Between a ball screw's bearing housing and its servo motor, this part holds the motor in line and keeps the bearings in place. Distances run from the housing's end face.
- Housing: 26 mm bore, outer rings 1.5 mm below the face, on a shim that is picked at assembly to leave no end play; M4 threads on a 38 mm circle at 45°.
- The screw's shaft ends at 20.5. Its lock nut, under 19 mm across, reaches 6.5.
- Motor: 60 mm flange, 50 mm pilot, M4 screws on a 70 mm circle, shaft 30 long.
- Coupling 28 across, from 8 to 40, with clamp screws at 14 and 34 that are tightened from below.
- A beam's face lies 31 mm behind the axis.
- Peak thrust 1,080 N; peak torque 3.8 N m. 20 a year.

Length follows from the shafts: 20.5 for the screw, a gap of 2.5 and 30 for the motor make 53 mm. A 60 mm square section matches the motor's flange and stays 1 mm off the beam.

The piece is milled from a 6061 block. The motor's register is a 50 mm bore that runs 48 mm deep, so the same cut makes room for the coupling and leaves a 5 mm wall at the middle of each side. The 5 mm floor takes four M4 screws. At the other end a spigot of 25.96 mm enters the bearing bore by 1.5 mm. It centres the motor on the screw and clamps the outer rings. When the screw pushes towards the motor, the thrust passes through this spigot, and each M4 screw carries 1,080 / 4 = 270 N.

A 22 mm hole clears the lock nut. Two 11 mm holes in the lower side, at 14 and 34 mm, let a key reach the coupling's clamp screws. These pass beside the shaft, about 10 mm off the axis, so the shaft is turned until they point at the holes: the middle of the wall is 27.5 mm from the axis, and asin(10 / 27.5) = 21°. At that slant a hole still leaves 11 cos 21° - 5 sin 21° = 8.5 mm for the key.

The model, in OpenSCAD:

```openscad
// Motor mount. Z runs from the housing's end face to the motor, and X points down.

$fn = 96;

BEARING_D = 26;
MOTOR_PILOT = 50;
MOTOR_PCD = 70;
MODULE = 60;
BODY_X = [-438, 385];
FLANGE_T = 12;
SPIGOT = 1.5;
MOUNT_L = 53;
MOUNT_FLOOR = 5;
MOUNT_PCD = 38;
COUPLING_X = 405;
COUPLING_L = 32;
// M4
PITCH = 0.7;
CORE = 3.3;
CLEAR = 4.5;
DRILL_POINT = 140;
eps = 0.01;

module rounded(w, h, r) {
    offset(r = r) square([w - 2 * r, h - 2 * r], center = true);
}

// Blind thread down from the origin, drilled three pitches deeper.
module tapped(m, depth) {
    end = depth + 3 * PITCH;
    point = CORE / 2 / tan(DRILL_POINT / 2);
    rotate_extrude()
        polygon([
            [0, eps], [m / 2, eps], [m / 2, -depth],
            [CORE / 2, -depth], [CORE / 2, -end], [0, -end - point]
        ]);
}

// A bore down from the origin, with a lead-in.
module seat(d, depth, lead = 0.5) {
    rotate_extrude()
        polygon([
            [0, eps], [d / 2 + lead, eps], [d / 2 + lead, 0],
            [d / 2, -lead], [d / 2, -depth], [0, -depth]
        ]);
}

module mount() {
    start = COUPLING_X - BODY_X[1] - FLANGE_T;

    difference() {
        union() {
            linear_extrude(MOUNT_L) rounded(MODULE, MODULE, 3);
            // centres it, and clamps the bearings' outer rings
            translate([0, 0, -SPIGOT])
                cylinder(d = BEARING_D - 0.04, h = SPIGOT + eps);
        }

        translate([0, 0, MOUNT_L]) seat(MOTOR_PILOT, MOUNT_L - MOUNT_FLOOR);

        translate([0, 0, -SPIGOT - eps])
            cylinder(d = 22, h = SPIGOT + MOUNT_FLOOR + 2 * eps);

        for (a = [45 : 90 : 315])
            rotate([0, 0, a]) {
                translate([MOUNT_PCD / 2, 0, -eps])
                    cylinder(d = CLEAR, h = MOUNT_FLOOR + 2 * eps);
                translate([MOTOR_PCD / 2, 0, MOUNT_L]) tapped(4, 11);
            }

        // for the key to the coupling
        for (z = [6, COUPLING_L - 6])
            translate([MODULE / 2 + eps, 0, start + z])
                rotate([0, -90, 0])
                    cylinder(d = 11, h = 8 + eps);
    }
}

mount();
```
